- Links a push rod's clevis to the slotted tail of an arm that tips a module.
- Clevis: 12 mm across its cheeks, 6 mm gap, 6 mm bore.
- Arm tail: 5 mm thick, central in the gap, with a slot 6.1 mm wide.
- The arm swings 30° on the pin. If someone lifts the module, the slot slides 5 mm along it.
- Load: 600 N at the motor's peak, across the pin.
- It goes in from the left through a 16 mm hole in a plate 30 mm away, and must come out again with hand tools.
- Along the pin's axis, 25 mm is free beside each cheek.
- Indoors, with occasional drips of buffer; 120 a year.

The bore sets the diameter, and the shank is 5.96 mm so that it slides in. With the load on 5 mm of tail between 3 mm cheeks, bending is 300 N x 3.25 mm = 975 N mm, or 47 N/mm². Stainless 303 carries that easily, turns well and stands the drips.

A 10 mm head stops the pin on the left and still passes the 16 mm hole. On the right an E-clip sits in a groove 4 mm in diameter and 0.8 mm wide. The groove begins 12.2 mm from the head, so the clip clears the 12 mm clevis by 0.2 mm. It lies outside the cheeks, where the pin carries no bending. The end has a 0.6 mm chamfer to find the far bore by feel.

CAD program (CadQuery, mm):

```python
"""Clevis pin."""

import cadquery as cq

CLEVIS_D = 6


def make_pin(d, grip, groove, clip):
    """A headed pin with a groove for an E-clip; z = 0 is under the head."""
    shank, end = d - 0.04, -grip - 3.5
    pin = (
        cq.Workplane("XZ")
        .polyline([
            (0, 2),
            (d / 2 + 1.5, 2),
            (d / 2 + 2, 1.5),
            (d / 2 + 2, 0),
            (shank / 2, 0),
            (shank / 2, end + 0.6),
            (shank / 2 - 0.6, end),
            (0, end),
        ])
        .close()
        .revolve(360, (0, 0, 0), (0, 1, 0))
    )
    ring = (
        cq.Workplane("XY", origin=(0, 0, -grip - clip))
        .circle(d / 2)
        .circle(groove / 2)
        .extrude(clip)
    )
    return pin.cut(ring)


CLEVIS_PIN = (CLEVIS_D, 2 * CLEVIS_D + 0.2, 4, 0.8)

result = make_pin(*CLEVIS_PIN)
```
